A steering servo's output shaft with its gear. Heights in mm from the wheel's underside.

- Driven by 10 teeth, module 0.5, 20 degrees, shift +0.4, from 0 to 4.6; centres 10.75. Room round the wheel: 17.4 across.
- Bearings: 4 mm bore from -7.2 to -3.2, 6 mm bore from 7.1 to 9.6. The cover must lift off by hand.
- An O-ring runs on 6 mm at 10.25.
- Horn: standard 25-tooth spline, 5.9 across, from 12.05 to 16.25; some horns need a central M3 screw.
- Angle sensor below: plastic blade 1.2 wide, 0.3 off the axis, entering 1.8 deep, without play.
- Stop pin, 2.5 across, at radius 5.6; 402 N.
- Two wheels on the driving axis pass the shaft: 15.7 across at -3 to -2, 14.5 across at 4.6 to 6.8.
- Load: 2.25 N m, and 110 N sideways at 5.9. Greased; 1,500 a year.

Gear and shaft are one piece, so no joint can slip between tooth and horn. It is turned from 16MnCr5, hobbed, case-hardened and ground at the journals.

The centres call for 33 teeth. With a shift of -0.4 the wheel is 17.1 mm across and clears its room by 0.15 mm. The shaft is 5.2 mm across below the wheel and 6.6 above, which just passes the neighbouring wheels and gives each bearing a shoulder. The journals are 0.005 mm under the bearing bores, a push fit.

The spline's grooves run out in a relief 5.2 mm across. Bored for M3, this is the weakest section in torsion: 2.25 N m gives 92 MPa. A bevel under the spline seats the horn.

The slot in the foot is 0.04 mm narrower than the sensor's blade, so there is no play, and being off centre it lets the blade in one way only.

CAD program (build123d, mm):

```python
"""Output gear."""

import math
from build123d import *

LEAD_IN = 0.2
STAGE_4 = (0.5, 10, 33, 4.4)
PRESSURE_ANGLE = 20
SHIFT = 0.4
BACKLASH = 0.01
LIGHT_PRESS = 0.01
THRUST_T = 0.2
DECK_Z = 24.6
FIRST_PINION_L = 2.8
FIRST_Z = DECK_Z + THRUST_T
UPPER_Z = FIRST_Z + FIRST_PINION_L + THRUST_T
TRAIN_ROOF = 34.9
SPLINE_TEETH, SPLINE_D, SPLINE_ROOT_D = 25, 5.9, 5.26  # the 25T servo spline; it is milled in an indexer with a pointed cutter, as a hob would run out into the journal
SPLINE_Z = 39.85
SPLINE_L = 4.2
SPLINE_RELIEF_D = 5.2
SPLINE_RELIEF_W = 0.6
HUB_FILLET = 0.3
UPPER_BEARING, LOWER_BEARING = (6, 10, 2.5, 7), (4, 9, 4, 5.6)  # MR106 and 684, shielded: bore, outside, width and inner ring
UPPER_JOURNAL_D, LOWER_JOURNAL_D = (bearing[0] - LIGHT_PRESS / 2 for bearing in (UPPER_BEARING, LOWER_BEARING))  # push fits, so that cover and gear lift off by hand
UPPER_SHOULDER_D, LOWER_SHOULDER_D, BEARING_PLAY, SHAFT_BEVEL = 6.6, 5.2, 0.1, 0.3
SHAFT_THREAD, SHAFT_DRILL = 5, 6.5
KEY_W = 1.2
KEY_GRIP = 0.04
KEY_OFFSET = 0.3
KEY_DEPTH = 2
STOP_R = 5.6
STOP_PIN_D = 2.5
BASE = (Align.CENTER, Align.CENTER, Align.MIN)


def level(z):
    return Plane.XY.offset(z)


def polar(radius, degrees):
    return (radius * math.cos(math.radians(degrees)), radius * math.sin(math.radians(degrees)))


def tip_d(module, teeth, shift):
    return module * (teeth + 2 + 2 * shift)


def root_d(module, teeth, shift):
    return module * (teeth - 2.5 + 2 * shift)


def half_tooth(radius, module, teeth, shift, thinned=BACKLASH):
    """Half the angle that an involute tooth takes up at this radius."""
    alpha = math.radians(PRESSURE_ANGLE)
    at = math.acos(min(module * teeth * math.cos(alpha) / 2 / radius, 1))
    thick = module * (math.pi / 2 + 2 * shift * math.tan(alpha)) - thinned
    return math.degrees(thick / (module * teeth) + math.tan(alpha) - alpha - math.tan(at) + at)


def gear_plan(module, teeth, shift):
    """Involute teeth with round roots, the first on +x."""
    root, tip, gap = root_d(module, teeth, shift) / 2, tip_d(module, teeth, shift) / 2, 180 / teeth
    foot = max(root + module / 2, module * teeth * math.cos(math.radians(PRESSURE_ANGLE)) / 2)
    flank = [(r, half_tooth(r, module, teeth, shift)) for r in (foot + (tip - foot) * (k / 4) ** 1.5 for k in range(5))]
    open_by, land = gap - flank[0][1], flank[-1][1]
    with BuildLine(mode=Mode.PRIVATE) as tooth:
        for side in (-1, 1):
            Spline([polar(r, side * half) for r, half in flank])
        ThreePointArc(polar(tip, -land), (tip, 0), polar(tip, land))
        Spline([polar(r, gap + share * open_by) for r, share in ((foot, -1), (root + module / 8, -0.75), (root, 0), (root + module / 8, 0.75), (foot, 1))])
    return Face(Wire([edge.rotate(Axis.Z, 2 * k * gap) for k in range(teeth) for edge in tooth.edges()]))


def shaft_levels():
    """From the output wheel's underside: the shaft's foot, its two shoulders, and the spline's two ends."""
    heights = (DECK_Z - LOWER_BEARING[2], DECK_Z, TRAIN_ROOF - BEARING_PLAY, SPLINE_Z, SPLINE_Z + SPLINE_L)
    return [z - UPPER_Z for z in heights]


foot, lower, upper, spline, top = shaft_levels()
with BuildPart() as gear:
    extrude(gear_plan(STAGE_4[0], STAGE_4[2], -SHIFT), amount=STAGE_4[3], dir=(0, 0, 1))
    for d, start, end in ((LOWER_JOURNAL_D, foot, lower), (LOWER_SHOULDER_D, lower, 0), (UPPER_SHOULDER_D, 0, upper), (UPPER_JOURNAL_D, upper, spline), (SPLINE_D, spline, top)):
        with Locations((0, 0, start)):
            Cylinder(d / 2, end - start, align=BASE)
    circles = gear.edges().filter_by(lambda edge: edge.is_closed)
    chamfer(circles.group_by(Axis.Z)[0] + circles.group_by(Axis.Z)[-1], LEAD_IN)
    fillet(gear.edges().filter_by(lambda edge: edge.is_closed).filter_by_position(Axis.Z, -0.1, STAGE_4[3] + 0.1), HUB_FILLET)
    # The spline's 90 degree grooves, and the relief in which they run out
    with BuildSketch(level(spline)):
        with PolarLocations(SPLINE_ROOT_D / 2, SPLINE_TEETH):
            Rectangle(0.5, 0.5, rotation=-45, align=Align.MIN)
    extrude(amount=SPLINE_L, mode=Mode.SUBTRACT)
    with BuildSketch(level(spline)):
        Circle(SPLINE_D)
        Circle(SPLINE_RELIEF_D / 2, mode=Mode.SUBTRACT)
    extrude(amount=SPLINE_RELIEF_W, mode=Mode.SUBTRACT)
    chamfer(gear.edges().filter_by(GeomType.CIRCLE).filter_by_position(Axis.Z, spline - 0.01, spline + 0.01).sort_by(SortBy.RADIUS)[-1], SHAFT_BEVEL)
    with Locations((0, 0, top)):
        Hole(3 / 2, SHAFT_THREAD)  # M3, for horns with a centre screw
        Hole(2.5 / 2, SHAFT_DRILL)
    with Locations((KEY_OFFSET, 0, foot)):
        Box(KEY_W - KEY_GRIP, LOWER_BEARING[0], KEY_DEPTH, align=BASE, mode=Mode.SUBTRACT)
    with Locations((0, STOP_R)):
        Hole(STOP_PIN_D / 2)

result = gear.part
```
